A forked copper contact grips a bus bar 6.35 mm thick. The copper alone cannot keep its pressure, so this part presses both leaves onto the bar, each with about 60 N. 8,000 a year, indoors, warm from 200 A.

- Datum: the front face of the strap that carries the contact, on the axis of its bolt; mm.
- The strap is 4.8 thick and 20 wide. The contact is bolted to its front by an M8 bolt from behind, which can hold this part too.
- The contact's leaves are 2 thick and 20 wide. They lie flat on the bar for 18, centred 59 in front of the datum.
- The bus bar may run out of the contact at both sides, so nothing may cross the slot there.
- All of it passes through an opening of 41 x 20.8 in an insulator.

A clip across the leaves would be shorter, but would close one end of the slot. So the spring starts behind the strap, under the contact's own bolt, and reaches round both edges to the leaves.

It is blanked from hard spring strip, 2 mm thick and 18 mm wide, and bent to a U. Both legs are overbent, so that they press when the bar spreads them. On the bar and the two leaves the tips stand 10.35 mm apart, and a spring made to that shape would press with nothing. Under 60 N a leg and its bend give nearly 3 mm, so each lower bend is closed by 3° more, which brings the middle of each tip 2.9 mm further in. The program draws the spring free, with the tips 4.5 mm apart at their middle. Spreading turns the tips back by about the same angle, so that they lie flat on the leaves. The spring is held open while it is slid over the contact. The bends have an inside radius of 8 mm, four thicknesses, because hard strip cracks over a tight one. That makes the U 40 mm wide, just inside the opening.

The lever from the leaves' middle to the foot is about 65 mm. With 60 N the stress there is 60 x 65 / 12, about 325 MPa, which hard strip holds without setting. Each tip ends in a 6 mm flat that lies on the leaf. The foot has an 8.2 mm hole for the bolt.

CAD program (CadQuery, mm):

```python
"""Stab spring, drawn free, as it is bent.

The origin lies on the bolt's axis at the back of the foot, 6.8 behind the brief's datum; z runs forward.
"""

from math import atan2, cos, degrees, radians, sin
import cadquery as cq

BAR = 4.8
LEAF = 2
CLEAR8 = 8.2
BUS_BAR = 6.35
BAR_W = 20
STAB_FORM = (BUS_BAR, 11, 18)
OVERBEND = 3  # degrees, for 60 N a leg; 0 draws the spring as the bar spreads it


def slope(gap, lean):
    """Length of the contact's leaning leg."""
    return (BAR_W / 2 - gap / 2 + LEAF * (3 * cos(radians(lean)) - 2)) / sin(radians(lean))


def grip_height(gap, lean, flat):
    return LEAF * (2 + 3 * sin(radians(lean))) + slope(gap, lean) * cos(radians(lean)) + flat / 2


def polar(centre, radius, angle):
    """Point on a bend, by its centre, radius and angle."""
    return (centre[0] + radius * cos(radians(angle)), centre[1] + radius * sin(radians(angle)))


form = STAB_FORM
t = LEAF
width = 18

r, w, foot, tip = 4 * t, width / 2, BAR_W / 2, 6
out, rise = form[0] / 2 + LEAF + t + r - foot, grip_height(*form) - tip / 2 + BAR - r
leg = (out ** 2 + rise ** 2 - (2 * r + t) ** 2) ** 0.5
lean = degrees(atan2(2 * r + t, leg) - atan2(out, rise))

# Centres of the lower and upper bends; the overbend turns leg and tip about the lower one
low = (foot, t + r)
high = polar(low, (out ** 2 + rise ** 2) ** 0.5, degrees(atan2(rise, out)) + OVERBEND)
root, side = lean + OVERBEND, 180 + OVERBEND  # where the lower bend ends, and the upper one

jaw = (
    cq.Workplane("XZ")
    .moveTo(0, 0)
    .lineTo(foot, 0)
    .threePointArc(polar(low, r + t, (root - 90) / 2), polar(low, r + t, root))
    .lineTo(*polar(high, r, side + lean))
    .threePointArc(polar(high, r, side + lean / 2), polar(high, r, side))
    .lineTo(*polar(polar(high, r, side), tip, side - 90))
    .lineTo(*polar(polar(high, r + t, side), tip, side - 90))
    .lineTo(*polar(high, r + t, side))
    .threePointArc(polar(high, r + t, side + lean / 2), polar(high, r + t, side + lean))
    .lineTo(*polar(low, r, root))
    .threePointArc(polar(low, r, (root - 90) / 2), (foot, t))
    .lineTo(0, t)
    .close()
    .extrude(w, both=True)
    .faces(">Z")
    .edges("#Y")
    .fillet(2)
)

result = jaw.mirror("YZ", union=True).cut(cq.Workplane("XY").circle(CLEAR8 / 2).extrude(t))
```
